In a 200 g balance the pan's post stands over the weighing cell, but only the cell's front end moves. Design the arm that joins the two.

Datum: post axis y = 0, rear positive; z = 0 on the cell's raised pad.

- Pad: 12 wide, y −63 to −45, tapped M3 at y −58 and −49. Behind it the cell's top lies at z −4.
- Post: 8 mm across, standing on the arm, tapped M3 from below.
- Overload stop: an M4 screw rises at y −72. Its 8 mm head must catch the arm if the pan is pulled up, and its shank must never touch.
- Cover, inside: x ±13.6, y from −81.6, z up to 9.2.

The post brings 2 N of sample, and a spatula may add 5 N as far as 38 mm behind it. The arm's own weight uses up cell range, so keep it light. Rooms are at 10–30 °C. We build 3,000 a year.

A flat bar does this job: 86 × 16 mm, laser cut from 4 mm 5052-H32 sheet, then drilled and tumbled. It weighs about 86 × 16 × 4 × 0.0027 = 15 g; steel would weigh nearly three times that and take it from the cell's range.

The worst bending is at the rear pad screw: 5 × 87 + 2 × 49 = 533 N mm. With the full countersink taken out of the width, the section is (16 − 6.8) × 4² / 6 = 24.5 mm³, so the stress is 22 MPa. The alloy yields near 190.

All three screw holes are countersunk, two from above and the post's from below. The cones centre the arm on the cell and the post on the arm, which plain clearance holes would not do. The post's screw head also stays out of the 4 mm gap over the cell.

The stop passes through a 6.2 mm hole. That leaves 1.1 mm round the M4 shank, while the 8 mm head still laps the edge by 0.9.

The part in CadQuery (millimetres):

```python
"""Load arm. Countersunk screws centre it on the cell, and the post on it.

Here the post's axis is at y = 100, so every y is 100 more than in the brief; z = 0 is on the cell's pad, as there.
"""

import cadquery as cq

PAN_Y = 100

CELL_Y = 92
FREE_HOLES = [(0, CELL_Y - y) for y in (41, 50)]
ARM_T = 4
UP_STOP = (0, 28)

ARM_HOLE, SINK_D = 3.2, 6.8

y0, y1 = UP_STOP[1] - 7, PAN_Y + 7

arm = (
    cq.Workplane("XY")
    .center(0, (y0 + y1) / 2)
    .rect(16, y1 - y0)
    .extrude(ARM_T)
    .edges("|Z")
    .fillet(4)
)
arm = (
    arm.faces(">Z")
    .workplane(origin=(0, 0, 0))
    .pushPoints([UP_STOP])
    .hole(6.2)
)
arm = (
    arm.faces(">Z")
    .workplane(origin=(0, 0, 0))
    .pushPoints(FREE_HOLES)
    .cskHole(ARM_HOLE, SINK_D, 90)
)
arm = (
    arm.faces("<Z")
    .workplane(origin=(0, PAN_Y, 0))
    .cskHole(ARM_HOLE, SINK_D, 90)
)

result = arm
```
